- Hangs a running robot's leg on its hip roll drive and carries the hip yaw drive. 60 a year, for both sides.
- Datum: centre of the roll drive's output face, which looks forward; x out, y back, z up.
- Roll output: 54 mm pilot, 1 mm high; six M5 on 40 mm at 45°, 90°, 135°, 225°, 270° and 315° from straight down; 5 mm drive pin at the top. The 96 mm drive lies right behind.
- Yaw drive: 82 mm across, axis vertical at y = 18, top at z = -103. Eight M3 on 76 mm, from 22.5° off its plug; two 4 mm dowels beside. Its plug, 18 x 10 mm and 20.6 mm high, stands 27 mm behind its axis.
- A cable, 8.7 x 5.2 mm, bend radius 14 mm, runs from the roll output's centre to that plug.
- Covers: front screws at x = ±33, z = -48; rear screw at x = 0, z = -98.5.
- Peaks: 127 N m from hip pitch and roll, 83 N m from yaw.

Two flanges at right angles have to carry 127 N m past a cable, so I mill the yoke from one block of 7075. A joint at the corner would sit where the bending is worst.

The upright web is 14 mm thick and 55 mm wide. The output screws sink into it and leave 3 mm under their heads: 4 mm from the output face, less the 1 mm pilot. The cable runs down a 10.7 mm groove in its front, then turns back through a slot to the plug. Just below the output screws, groove and pilot leave about 44.3 x 13 mm, and hip pitch bends that with 127,000 / (44.3 x 13² / 6) = 102 MPa.

Below the roll drive there is room behind the web, so it thickens into a haunch that spreads the load over the 9 mm yaw flange. The flange has a window for plug and cable, and two close dowel holes that take the yaw torque.

Small ears beside the web take the front cover's screws; the rear cover's thread is in the flange's edge. The yoke is symmetrical, so it serves both legs.

The part in build123d (millimetres):

```python
"""Thigh yoke. The origin lies 40 mm behind the brief's datum: here the roll output's face is at y = -40 and the yaw axis at y = -22."""

import math
from dataclasses import dataclass
from functools import cache
from build123d import *

HIP_YAW_Y = -22
CLEAR = {2: 2.2, 2.5: 2.9, 3: 3.4, 4: 4.5, 5: 5.5}
HEAD = {2: 3.8, 2.5: 4.5, 3: 5.5, 4: 7, 5: 8.5}  # ISO 4762
POST_D = 9
NOSE_TOP = -1
BEARING_END = -11.5
HUB_PILOT, FLANGE, GEAR_GAP, LEAD_IN = 1, 2, 0.3, 0.4
ROTOR_BEARING_W = 4
COVER = 2
COVER_PILOT = 1
BOARD = 1.6
STANDOFF = 0.4
PLUG_FOOT = COVER + COVER_PILOT + STANDOFF
SENSOR_PITCH = 2
STATOR_KEY = (2, 6)
HUB_OVER = 4
SLIP = 0.06
SNUG = 0.03
PRESS = 0.01
TWO = (90, 270)
EIGHT = tuple(22.5 + 45 * k for k in range(8))
PHASES, THERMISTOR = (210, 270, 330), 170


@dataclass(frozen=True)
class Family:
    """What the drives with one output bearing share."""
    name: str
    shaft: str  # names the parts that go with its cable tube
    bearing: tuple  # full complement of crossed rollers: bore, outside, static rating in kN
    hub_d: float
    ring_d: float
    walls: tuple  # in the reducer: middle carrier, back wall
    plate: float  # thickness of the plate that carries the drive
    mount_screw: float
    mount_angles: tuple
    out_circle: float
    out_screw: float
    out_angles: tuple
    out_floor: float  # under the output screws' heads
    tube: tuple  # cable tube: bore, outside
    shank_d: float
    rotor_bearing: tuple
    pole_ring: tuple  # bore, outside
    disc_d: float
    cover_screw: float
    dowel: tuple  # diameter, length
    mouth: float  # the cover's bore
    way: tuple  # what the cables take: width, height, bend radius
    pin_angle: float = 180  # of the drive pin, on the output screws' circle

    nose_d = property(lambda f: f.bearing[1])
    seal = property(lambda f: (f.bearing[0] + 4, f.bearing[0] + 11))
    flange_z = property(lambda f: NOSE_TOP - f.plate)
    housing_z = property(lambda f: f.flange_z - 2 * FLANGE)
    cable_hole = property(lambda f: f.out_circle - 2 * f.out_screw - 4)
    groove_w = property(lambda f: f.way[0] + 2)
    dowel_holes = property(lambda f: (round(f.dowel[0] - 2 * PRESS, 2), round(f.dowel[0] + SNUG, 2)))  # tight in the housing, snug in cover and link


LARGE = Family("Large", "Large", bearing=(60, 76, 11.7), hub_d=54, ring_d=77, walls=(2, 1.5), plate=8, mount_screw=4, mount_angles=EIGHT,
               out_circle=40, out_screw=5, out_angles=(45, 90, 135, 225, 270, 315), out_floor=4, tube=(12, 13), shank_d=18, rotor_bearing=(20, 27),
               pole_ring=(44, 52), disc_d=34, cover_screw=3, dowel=(4, 12), mouth=18, way=(8.7, 5.2, 14))


@dataclass(frozen=True)
class Plug:
    name: str
    deep: float
    wide: float
    high: float  # behind the cover, mated
    level: float  # of its cables, behind the cover
    pins: tuple  # the power pins: half their spacing, hole
    amps: tuple  # steady, in bursts
    grams: float
    takes: str
    bus: bool = True  # with two CAN poles
    lying: tuple = ()  # a right-angle plug lies along the cover, from and to so far outward of its pins, and is pulled that way


LARGE_PLUG = Plug("Large plug", 10, 18, 20.6, 17.4, (4.6, 3.2), (35, 60), 12, "through cups for 6 mm2")  # 24 long when mated, as an XT60 is


@dataclass(frozen=True)
class Driver:
    """The ring board inside a drive's cover."""
    name: str
    board: tuple  # bore, outside
    screw_circles: tuple  # each with its angles: by the encoders, beside the plug, between the half bridges
    plug: Plug
    plug_r: float
    leads: tuple  # of the motor: circle, socket in the board, window in the cover, pin

    screws = property(lambda b: [at for circle in b.screw_circles for at in on_circle(*circle)])
    phases = property(lambda b: around(b.leads[0], PHASES))
    sensor = property(lambda b: [around(b.leads[0] + s * SENSOR_PITCH, [THERMISTOR])[0] for s in (1, -1)])
    windows = property(lambda b: around(b.leads[0], (*PHASES, THERMISTOR)))
    plug_faces = property(lambda b: (b.plug_r - b.plug.deep / 2, b.plug_r + b.plug.deep / 2))
    plug_end = property(lambda b: b.plug_r + max((b.plug.deep / 2, *b.plug.lying)))


LARGE_DRIVER = Driver("Large", (18, 68), ((39, TWO), (62, (25, 151, 211, 335))), LARGE_PLUG, 27, (59, 3, 7, 2))


@dataclass(frozen=True)
class Stage:
    module: float
    sun: int
    ring: int
    planets: int
    width: float

    ratio = property(lambda s: 1 + s.ring / s.sun)
    sun_d = property(lambda s: s.module * s.sun)
    ring_d = property(lambda s: s.module * s.ring)


@dataclass(frozen=True)
class Drive:
    name: str
    family: Family
    driver: Driver
    d: float
    back: float
    flange_d: float
    mount_circle: float
    rear_angles: tuple
    stages: tuple  # input, output
    motor_d: float
    stack_top: float
    stack: float
    overhang: float  # of the windings at each end
    gap_d: float
    rotor_bore: float
    torque: tuple  # of the motor, N m: rated, peak
    rpm: int
    grams: tuple  # stator, rotor, ring gear, carrier, sun, the bearing's outer ring and its inner ring
    by_nose: bool = True  # it can hang by its nose
    by_back: bool = False  # it can hang by its back, on two dowels
    shear_angles: tuple = ()  # dowels through the gearhead's flanges

    ratio = property(lambda d: round(d.stages[0].ratio * d.stages[1].ratio, 3))
    output = property(lambda d: [math.floor(t * d.ratio * EFFICIENCY) for t in d.torque])
    stack_end = property(lambda d: d.stack_top - d.stack)
    races_top = property(lambda d: d.stack_top - d.stack / 2 + ROTOR_BEARING_W)  # the rotor's two bearings lie under the middle of its magnets
    board_z = property(lambda d: d.back + PLUG_FOOT)
    board_top = property(lambda d: d.board_z + BOARD)
    hub_end = property(lambda d: d.board_top + HUB_OVER)
    mounts = property(lambda d: on_circle(d.mount_circle, d.family.mount_angles))
    shear_pins = property(lambda d: on_circle(d.mount_circle, d.shear_angles))
    key_at = property(lambda d: (0, d.stack_top - STATOR_KEY[0]))
    rear_circle = property(lambda d: (d.d + d.motor_d) / 2)
    cover_angles = property(lambda d: d.rear_angles if len(d.rear_angles) == 4 else (67.5, 157.5, 202.5, 292.5))
    cap_angles = property(lambda d: [a for a in d.rear_angles if a not in d.cover_angles])

    @property
    def levels(self):
        """Front and rear of the output planets, the middle carrier, the input planets and the back wall."""
        z, faces = BEARING_END, []
        for width in (self.stages[1].width, self.family.walls[0], self.stages[0].width, self.family.walls[1]):
            z -= GEAR_GAP + width
            faces.append((z + width, z))
        return faces


YAW = Drive("Yaw", LARGE, LARGE_DRIVER, d=82, back=-63, flange_d=91, mount_circle=84, rear_angles=EIGHT, stages=(Stage(0.6, 30, 120, 3, 2.5), Stage(0.6, 30, 120, 3, 7)),
            motor_d=70, stack_top=-32, stack=18, overhang=5, gap_d=51, rotor_bore=40, torque=(1.25, 3.5), rpm=4400, grams=(273, 113, 158, 255, 34, 92, 52), by_nose=False, by_back=True)
EFFICIENCY = 0.95


def around(d, angles, at=(0, 0), clock=0):
    return [(at[0] + d / 2 * math.cos(math.radians(a + clock)), at[1] + d / 2 * math.sin(math.radians(a + clock))) for a in angles]


def paired(spots):
    """The spots and their mirror images."""
    return [(s * u, v) for u, v in spots for s in (1, -1)]


def seat(origin, out, plug):
    """The place of a drive or an output flange: z is the way out, y the way of its plug or cable."""
    return Plane(origin, x_dir=Vector(plug).cross(Vector(out)), z_dir=out).location


ROLL_FACE = -40
YAW_BACK = -103
YAW_FACE = YAW_BACK + YAW.back
YOKE_WEB, YOKE_HALF, YOKE_FLANGE, YOKE_WINDOW, YOKE_EARS = 14, 27.5, 9, 13, (-47, -43)
YOKE_WAY_Z = (-57, -67)
LARGE_LINK = 9
HIP_ROLL_SEAT, HIP_ROLL_OUT = (seat((0, ROLL_FACE, 0), (0, -1, 0), way) for way in ((1, 0, 0), (0, 0, -1)))
HIP_YAW_SEAT = seat((0, HIP_YAW_Y, YAW_FACE), (0, 0, -1), (0, 1, 0))
HOOD_ANCHORS = paired([(33, -48)])
HIP_BACK_ANCHORS = [(0, YAW_BACK + YOKE_FLANGE / 2)]
CUT = Mode.SUBTRACT
FAR = 600


def point(axis, w, u, v):
    """The point at w along an axis and (u, v) across it: (y, z) across x, (x, z) across y, (x, y) across z."""
    return Vector({"x": (w, u, v), "y": (u, w, v), "z": (u, v, w)}[axis])


def across(axis, w):
    return {"x": Plane.YZ.offset(w), "y": Plane.XZ.offset(-w), "z": Plane.XY.offset(w)}[axis]


def discs(d, *spots):
    with BuildSketch() as sketch:
        with Locations(*(spots or [(0, 0)])):
            Circle(d / 2)
    return sketch.sketch


def panel(u0, u1, v0, v1, r=0):
    with BuildSketch() as sketch:
        with Locations(((u0 + u1) / 2, (v0 + v1) / 2)):
            RectangleRounded(abs(u1 - u0), abs(v1 - v0), r) if r else Rectangle(abs(u1 - u0), abs(v1 - v0))
    return sketch.sketch


def slot(width, a, b):
    with BuildSketch() as sketch:
        with Locations(((a[0] + b[0]) / 2, (a[1] + b[1]) / 2)):
            SlotCenterToCenter(math.dist(a, b), width, rotation=math.degrees(math.atan2(b[1] - a[1], b[0] - a[0])))
    return sketch.sketch


def outline(*corners):
    """A polygon of corners (u, v) or (u, v, radius)."""
    spots, edges, ends = [Vector(c[:2]) for c in corners], [], []
    for k, corner in enumerate(corners):
        here = spots[k]
        back, on = (spots[k - 1] - here).normalized(), (spots[(k + 1) % len(spots)] - here).normalized()
        r, half = corner[2] if len(corner) > 2 else 0, math.radians(back.get_angle(on)) / 2
        ends.append((here + back * r / math.tan(half), here + on * r / math.tan(half)))
        if r:
            edges.append(Edge.make_three_point_arc(ends[-1][0], here + (back + on).normalized() * (r / math.sin(half) - r), ends[-1][1]))
    edges += [Edge.make_line(a[1], b[0]) for a, b in zip(ends, ends[1:] + ends[:1]) if (a[1] - b[0]).length > 1e-6]
    face = Face(Wire.combine(edges, 1e-5)[0])
    return face if face.normal_at().Z > 0 else -face


def symmetric(*half):
    """An outline from the corners of its right half."""
    return outline(*half, *[(-c[0], *c[1:]) for c in reversed(half)])


def pad(sketch, axis, a, b, mode=Mode.ADD):
    """Extrudes a sketch along an axis from a to b."""
    faces = [face.moved(across(axis, min(a, b)).location) for face in sketch.faces()]
    return extrude(faces, abs(b - a), dir=point(axis, 1, 0, 0), mode=mode, clean=mode != Mode.PRIVATE)


def holes(d, spots, axis, a, b):
    pad(discs(d, *spots), axis, a, b, CUT)


def turned(profile, axis="z", at=(0, 0), mode=Mode.ADD):
    """Revolves a profile of (diameter, height) or (diameter, height, radius) about an axis."""
    frame = Plane(point(axis, 0, *at), x_dir=point(axis, 0, 0.6, 0.8), z_dir=point(axis, 1, 0, 0))
    face = outline(*[(c[0] / 2, *c[1:]) for c in profile]).moved(frame.location * Plane.XZ.location)
    return revolve(face, Axis(frame.origin, frame.z_dir), mode=mode)


def on_circle(d, angles):
    """Spots on a drive's bolt circle, counted from its plug."""
    return around(d, angles, clock=90)


@cache
def output_cutter(f, groove=0, sunk=True, deep=YOKE_WEB):
    """Pilot, screw holes, pin hole and cable way of a link on a drive's output."""
    spots, bore, top = on_circle(f.out_circle, f.out_angles), f.hub_d + SLIP, deep if sunk else LARGE_LINK
    with BuildPart() as part:
        turned([(0, 0), (bore + 2 * LEAD_IN, 0), (bore, LEAD_IN), (bore, HUB_PILOT), (f.cable_hole, HUB_PILOT), (f.cable_hole, top), (0, top)])
        pad(discs(CLEAR[f.out_screw], *spots), "z", 0, top)
        pad(discs(f.out_screw + 0.05, *on_circle(f.out_circle, [f.pin_angle])), "z", 0, top)
        if sunk:
            pad(discs(HEAD[f.out_screw] + 0.7, *spots), "z", f.out_floor, top)
        if groove:
            pad(slot(f.groove_w, (0, 0), (0, groove)), "z", f.out_floor - 1.2, top)
            pad(slot(f.groove_w, (0, 0), (0, 9)), "z", 0, top)
    return part.part


@cache
def rear_cutter(drive, thick):
    """Holes for screws and dowels, and the window for plug and cable, of a flange behind a drive. The dowels take the torque."""
    f, half = drive.family, drive.driver.plug.wide / 2 + 1.5
    with BuildPart() as part:
        pad(discs(CLEAR[f.cover_screw], *on_circle(drive.rear_circle, drive.rear_angles)), "z", drive.back - thick, drive.back)
        pad(discs(f.dowel_holes[1], *on_circle(drive.rear_circle, TWO)), "z", drive.back - thick, drive.back)
        pad(discs(CLEAR[f.cover_screw], *drive.driver.screws), "z", drive.back - 2, drive.back)  # room for the tips of the board's screws
        pad(panel(-half, half, -f.mouth / 2, drive.driver.plug_faces[1] + 1.5, 3.5), "z", drive.back - thick, drive.back)
    return part.part


def cut(cutter, place):
    add(cutter.moved(place), mode=CUT)


def blend(sketch, r):
    """Rounds the hollow corners of a sketch for the cutter."""
    face = sketch.faces()[0]
    hollow = [v for v in face.vertices() if sum(face.is_inside(Vector(v) + Vector(*p)) for p in around(0.4, range(2, 360, 5))) > 38]
    return face.fillet_2d(r, hollow) if hollow else face


def footed(half, base, flange, end, r=3.5):
    """A web that grows out of a flange with a radius."""
    return symmetric((half + r, base), (half + r, flange), (half, flange, r), (half, end))


front, back, flange, foot = ROLL_FACE - YOKE_WEB, HIP_YAW_Y + YAW.d / 2, YAW_BACK + YOKE_FLANGE, 4.5
with BuildPart() as part:
    pad(blend(discs(60) + footed(YOKE_HALF, YAW_BACK, flange, 0, foot), 12), "y", front, HIP_YAW_Y)
    haunch = [(ROLL_FACE, -60, 40), (-28, flange - 0.2, 8.5), (0, flange - 0.2)]  # spreads the hip's torque over the flange
    pad(outline((0, 40), (ROLL_FACE, 40), *haunch), "x", -FAR, FAR, CUT)
    pad(panel(-FAR, front + 4, 7, FAR), "x", -FAR, FAR, CUT)  # the front cover closes in here
    pad(slot(POST_D, *HOOD_ANCHORS), "y", *YOKE_EARS)
    pad(discs(YAW.d, (0, HIP_YAW_Y)) + symmetric((26, front), (YOKE_HALF + foot, front), (37, ROLL_FACE)), "z", YAW_BACK, flange)
    cut(output_cutter(LARGE, -YOKE_WAY_Z[1]), HIP_ROLL_OUT)
    pad(slot(LARGE.groove_w, *((0, z) for z in YOKE_WAY_Z)), "y", front, HIP_YAW_Y, CUT)
    cut(rear_cutter(YAW, YOKE_WINDOW), HIP_YAW_SEAT)
    holes(3, HIP_BACK_ANCHORS, "y", back - 7, back)
    holes(CLEAR[3], HOOD_ANCHORS, "y", *YOKE_EARS)

result = part.part
```
